A printed nylon adapter plate is bolted under a robot's flange. Printing cannot hold the fit that centres it, so a separate small part does that job.
- Datum: the joint between flange and plate, z up.
- Above: the flange's recess, 31.5 H7, 5 mm deep. The part must enter by hand and centre without noticeable play.
- Below: the plate's web, 4 mm thick, with a reamed 10 mm hole on the same axis. The part stays in the plate for good when the plate is taken off.
- Another plate passes 1 mm under the web, so nothing may stick out below z = −4.
- The flange screws carry the working loads; this part only locates.
- Dry shop air up to 40 °C. 60 a year.

Two diameters matter here, and they must share one axis. Both are turned in one chucking from aluminium 6061-T6, which cuts cleanly and is strong enough for a part that only locates.

The disc is 31.47 mm across, an f7 fit that slides into the H7 recess by hand. It is 4 mm high, so it stops 1 mm short of the recess floor and the plate can seat flat on the flange. A 0.6 mm chamfer at the top leads it in.

The stem is knurled to 10.05 mm, 0.05 over the reamed hole, so that it bites into the nylon and stays there. At 3.8 mm long it ends 0.2 mm inside the web, clear of the plate that passes below. Its end has the same chamfer for pressing in. A 5 mm bore runs through.

The model, in CadQuery:

```python
"""Centring spigot. Centres the robot plate in the flange's 31.5 H7 recess."""

import cadquery as cq

SPIGOT_D, SPIGOT_H, SPIGOT_BORE, SPIGOT_LEAD = 31.47, 4, 5, 0.6  # f7 in the recess
STEM_HOLE, STEM_L, TIGHT = 10, 3.8, 0.05  # the knurled stem is that much over its reamed hole
STEM_D = STEM_HOLE + TIGHT

spigot = (
    cq.Workplane("XY")
    .circle(SPIGOT_D / 2)
    .extrude(SPIGOT_H)
    .faces("<Z")
    .workplane()
    .circle(STEM_D / 2)  # knurled, drawn plain
    .extrude(STEM_L)
    .faces("<Z or >Z")
    .edges()
    .chamfer(SPIGOT_LEAD)
    .faces(">Z")
    .workplane()
    .hole(SPIGOT_BORE)
)

result = spigot
```
